A mower's rotor weighs 27 kg, runs at 2,850 rpm and must be balanced to grade G6.3 in two planes, by taking metal away. Its tube is 101.6 mm in diameter and must not be ground itself, so it needs spare metal at two opposite places near each end, 240 pieces a year. After straightening, the rotor's mass may lie 0.1 mm off its axis. The outermost knife lugs end 583 mm from the rotor's middle and the tube ends at 622 mm. The knife bolts' heads turn with it and reach in to a radius of 65 mm. The bearing housings' bolts and nuts stand still round the tube from 611 mm outward, and reach in to a radius of 53 mm. The spare metal must hold at full speed among stones and wrapped grass.

An offset of 0.1 mm on 27 kg is 2,700 g·mm, or 1,350 at each end. The spare metal must offer that much, and a grinder must reach it.

I use a 60 degree piece of a ring, laser-cut from 20 mm S355. Its inner edge has the tube's radius, so it sits flat for welding, and its outer radius of 62 mm passes under the bolt heads. Twenty millimetres fit between the last lug and the housing bolts: the piece lies from 586 to 606 mm, 5 mm short of the bolts. A housing nut is about 12 mm high and can't pass through that gap onto its bolt, so the rotor is turned until the pieces stand between the bolts, and then the nuts go on.

Each piece weighs 104 g with its centre at a radius of 54 mm. Ground off completely, it corrects 5,610 g·mm. G6.3 allows about 285 g·mm at each end, so the grinding needs no great care.

The weak side is a fault square to the opposite pair, where only one half of each piece can be ground to any use. That sets the thickness. With pieces of 8 mm, the two halves correct only about 600 g·mm of the 1,350 that a straightened rotor may need. Even with the 285 that G6.3 leaves, they fail once the mass lies more than 0.066 mm off, and such a rotor has to be straightened again. With 20 mm they correct 1,500 g·mm, which covers the whole 0.1 mm in any direction.

The model, in CadQuery:

```python
"""Balance weight. The rotor's axis is z; z = 0 is the piece's own face, not the rotor's middle. Two stand opposite each other at each end. With its knives on, the rotor is balanced in these two planes to ISO 21940 G6.3 by grinding them."""

from math import cos, radians, sin
import cadquery as cq

ROTOR_TUBE = 101.6
WEIGHT_T = 20  # half of each piece must correct a fault square to the pair
WEIGHT_R = 62
WEIGHT_ANGLE = 60


def polar(centre, r, angle):
    return centre[0] + r * cos(radians(angle)), centre[1] + r * sin(radians(angle))


result = (
    cq.Workplane("XY")
    .moveTo(*polar((0, 0), ROTOR_TUBE / 2, -WEIGHT_ANGLE / 2))
    .lineTo(*polar((0, 0), WEIGHT_R, -WEIGHT_ANGLE / 2))
    .threePointArc((WEIGHT_R, 0), polar((0, 0), WEIGHT_R, WEIGHT_ANGLE / 2))
    .lineTo(*polar((0, 0), ROTOR_TUBE / 2, WEIGHT_ANGLE / 2))
    .threePointArc((ROTOR_TUBE / 2, 0), polar((0, 0), ROTOR_TUBE / 2, -WEIGHT_ANGLE / 2))
    .close()
    .extrude(WEIGHT_T)
)
```
